A banner bar ends in this part, which is pushed sideways onto an upright 25.4 mm tube and clamped there at any height. Take the tube's axis as origin, with the bar leaving along x and the tube entering from +y. The bar is 25.4 mm round, starts at x = 45 mm and has a central pilot 9.8 mm in diameter and 8 mm long; it is welded on. A separate jaw closes the open side. Its heel presses on this part between x = 31 and 35 mm, at y = 8 mm, and an M6 screw at x = 20 mm, reaching down to y = -4 mm, pulls it in with 2.5 kN. The tube then gets 1 kN. A second clamp may sit on the same tube 22 mm higher, with its bar leaving at right angles to this one, along -y. Make 1,000 a year.

The hook is milled from 6061-T6 flat bar, which welds to the bar and suits a flat outline. Its seat wraps half the tube at a radius of 12.8 mm, 0.1 mm over the tube's, so the 1 kN spreads over the thin wall, and the mouth stays wide enough to slip on. Behind the seat 8.2 mm of metal remains.

A flat at y = 8 mm carries the jaw's heel and lies square to the screw. The M6 thread is 15 mm deep, of which the screw uses 12 mm, and its 5 mm drilling runs right through. The inner corner has a 7.5 mm radius for the cutter.

At the bar the hook is 25.4 mm thick, to match it. Both sides taper by 7 degrees, down to 14.3 mm at the tube's axis, which leaves room for the clamp above. A hole 10 mm wide and 10 mm deep in the end face takes the pilot.

The model, in OpenSCAD:

```openscad
// Hook.

$fn = 96;

INCH = 25.4;
CHORD_D = INCH;
CHORD_R = CHORD_D / 2;
SCREW_D = 6;
SCREW_PITCH = 1;
PILOT_HOLE = 10;
PILOT_DEPTH = 10;
SEAT_PLAY = 0.1;  // on the radius of 1 in drawn tube
SEAT_R = CHORD_R + SEAT_PLAY;
HOOK_R = 21;
HOOK_L = 45;
HOOK_TAPER = 7;
// the face of the hook under the jaw
LEDGE_Y = 8;
RAMP_FROM = 38;
RAMP_TO = 43;
HOOK_INNER_R = 7.5;
HOOK_EDGE_R = 2;
CLAMP_AT = 20;
CLAMP_TAP = 15;
eps = 0.01;

// points from angle a to angle b on a circle around c
function arc(c, r, a, b) =
    let (n = ceil(abs(b - a) / 360 * $fn))
    [for (i = [0:n]) let (t = a + (b - a) * i / n) c + r * [cos(t), sin(t)]];

// The chord stands at the origin, the brace leaves along +x, and the mouth opens toward +y.
module hook_outline() {
    seat = [0, SEAT_PLAY];
    ramp = atan2(CHORD_R - LEDGE_Y, RAMP_TO - RAMP_FROM);

    polygon(concat(
        arc(seat, SEAT_R, 180, 360),
        arc([SEAT_R + HOOK_EDGE_R, LEDGE_Y - HOOK_EDGE_R], HOOK_EDGE_R, 180, 90),
        arc([RAMP_FROM - HOOK_INNER_R * tan(ramp / 2), LEDGE_Y + HOOK_INNER_R],
            HOOK_INNER_R, 270, 270 + ramp),
        [
            [RAMP_TO, CHORD_R],
            [HOOK_L, CHORD_R],
            [HOOK_L, -CHORD_R]
        ],
        arc(seat, HOOK_R, 280, 180),
        arc([-(HOOK_R + SEAT_R) / 2, SEAT_PLAY], (HOOK_R - SEAT_R) / 2, 180, 0)
    ));
}

// both sides taper from the brace toward the hook's back
module wedge() {
    rotate([90, 0, 0])
        linear_extrude(2 * HOOK_R, center = true)
            polygon([
                [HOOK_L - CHORD_R / tan(HOOK_TAPER), 0],
                [HOOK_L, -CHORD_R],
                [HOOK_L, CHORD_R]
            ]);
}

// a hole on the clamp screw's axis, from the ledge down
module clamp_hole(d, depth) {
    translate([CLAMP_AT, LEDGE_Y + eps, 0])
        rotate([90, 0, 0])
            cylinder(d = d, h = depth + eps);
}

difference() {
    intersection() {
        linear_extrude(2 * (CHORD_R + eps), center = true)
            hook_outline();
        wedge();
    }

    clamp_hole(SCREW_D, CLAMP_TAP);
    clamp_hole(SCREW_D - SCREW_PITCH, 2 * HOOK_R);

    translate([HOOK_L - PILOT_DEPTH, 0, 0])
        rotate([0, 90, 0])
            cylinder(d = PILOT_HOLE, h = PILOT_DEPTH + eps);
}
```
